Background: the front idler of a rubber track turns on two ball bearings between the arms of a steel fork. The axle stands still.

Measured from the middle of the wheel:
- Bearings: 6204-2RS (20 × 47 × 14 mm), their inner rings running from 4 to 18 mm on each side. The rings must be kept apart and slip on by hand.
- Spacers: 20.25 mm bore, from 18 to 29.7 mm on each side, between ring and arm.
- Fork arms: inner faces at 30 mm, drawn in by one M10 bolt through the middle. That bolt must clamp arms, spacers and inner rings into one solid stack.
- The wheel's bore between the bearings is 28 mm.
- Load on the wheel: 4,400 N.
- 600 axles a year.

The bolt can only clamp the inner rings if something solid stands between them and nothing else stops the arms first. So the axle has a collar in the middle, 8 mm wide and 25 mm in diameter, which both rings lie against and which clears the wheel's 28 mm bore. Each end stops at 28.7 mm, 1 mm inside its spacer, so the arms press on the spacers and never on the axle.

The journals are turned to 19.985 mm, a g6 slip fit that suits a ring standing still. A 10.5 mm hole takes the M10 bolt, drilled half from each end.

Each side carries 2,200 N, 19 mm in from the arm: 2,200 × 19 / 726 = 58 MPa in the hollow journal. That is low enough for free-cutting steel 11SMnPb30, which turns quickly and needs no hardening, since nothing runs on it.

The part in build123d (millimetres):

```python
"""Idler axle."""

from build123d import *

ROLLER_W = 116
ROLLER_DISH = 4
IDLER_HUB_W = 36
BEARING_BORE = 20
BEARING_W = 14
AXLE_PLAY = 0.015
SPACER_L = 11.7
COLLAR_D, AXLE_BORE, AXLE_SHORT = 25, 10.5, 1  # the axle ends inside its spacers, so its bolt clamps spacers, inner rings and collar
WHEEL_PLAY = 0.3  # at each side, to slide a wheel into its channel; the bolt draws the walls in
ROLLER_SPAN, IDLER_SPAN = (hub + 2 * (SPACER_L + WHEEL_PLAY) for hub in (ROLLER_W - 2 * ROLLER_DISH, IDLER_HUB_W))  # between the walls


def outline(plane, points):
    """A closed outline; a third number in a point rounds that corner."""
    with BuildSketch(plane) as face:
        with BuildLine():
            Polyline(*[p[:2] for p in points], close=True)
        make_face()
        for p in points:
            if len(p) == 3:
                fillet(face.vertices().sort_by_distance((p[0], p[1], 0))[0], p[2])
    return face.sketch


def about_middle(half):
    return [*half, *[(p[0], -p[1], *p[2:]) for p in reversed(half)]]


def axle_line(span):
    """From one end over its journal to the collar, which the bearings' inner rings lie against."""
    shoulder, journal = span / 2 - WHEEL_PLAY - SPACER_L - BEARING_W, (BEARING_BORE - AXLE_PLAY) / 2
    end = span / 2 - WHEEL_PLAY - AXLE_SHORT
    return [(journal - 0.8, end), (journal, end - 0.8), (journal, shoulder), (COLLAR_D / 2, shoulder)]


span = IDLER_SPAN

line = axle_line(span)
with BuildPart() as axle:
    revolve(outline(Plane.XZ, about_middle([*line[::-1], (AXLE_BORE / 2, line[0][1])])), Axis.Z)

result = axle.part
```
